- Seals a sliding rod where it leaves a small air cylinder.
- Rod: 5.96 mm, ground, moving 10 mm at up to 500 mm/s; it may also turn.
- Housing: a closed groove 9 mm in diameter and 2.5 mm long. The hole on either side of it is 6.2 mm, and the seal has to enter through that hole.
- Air comes from the inner side only: 0.06 to 0.7 MPa, proof 1.05 MPa. At the lowest pressure the whole cylinder has only about 10 N to move itself, so drag counts.
- Unoiled air, grease applied once at assembly, -10 to 60 °C.
- 20,000 a year.

Pressure from one side calls for a U-cup: air spreads the lips, so they can be light at low pressure. Nitrile suits grease and this temperature range, and is soft enough to fold through the 6.2 mm hole.

The heel is 1.2 mm high and fills the groove from 6 to 9 mm. From there the lips flare to 5.7 mm inside and 9.3 mm outside, which gives 0.13 mm of grip a side on the rod and 0.15 mm on the groove. A vee 0.8 mm deep separates them and lets the air in. The whole ring is 2.2 mm long, 0.3 mm less than its groove, so it is never clamped endwise.

It is pressed in a shut mould that parts at the lips' ends.

The part in CadQuery (millimetres):

```python
"""Rod seal. U-cup as moulded: heel at z = 0, both lips flared toward the pressure."""

import cadquery as cq

CUP_GROOVE_D = 9
CUP_LENGTH, CUP_HEEL, CUP_FLARE, CUP_LIP, CUP_VEE = 2.2, 1.2, 0.15, 0.5, 0.8
BUSH_BORE = 6


def half_section(*points):
    """A sketch for revolving about Z, from (diameter, z) corners."""
    return cq.Workplane("XZ").polyline([(d / 2, z) for d, z in points]).close()


middle = (BUSH_BORE + CUP_GROOVE_D) / 2
inner, outer = BUSH_BORE - 2 * CUP_FLARE, CUP_GROOVE_D + 2 * CUP_FLARE
seal = half_section(
    (BUSH_BORE, 0), (CUP_GROOVE_D, 0), (CUP_GROOVE_D, CUP_HEEL), (outer, CUP_LENGTH), (outer - 2 * CUP_LIP, CUP_LENGTH),
    (middle, CUP_LENGTH - CUP_VEE), (inner + 2 * CUP_LIP, CUP_LENGTH), (inner, CUP_LENGTH), (BUSH_BORE, CUP_HEEL),
).revolve(360, (0, 0, 0), (0, 1, 0))

result = seal
```
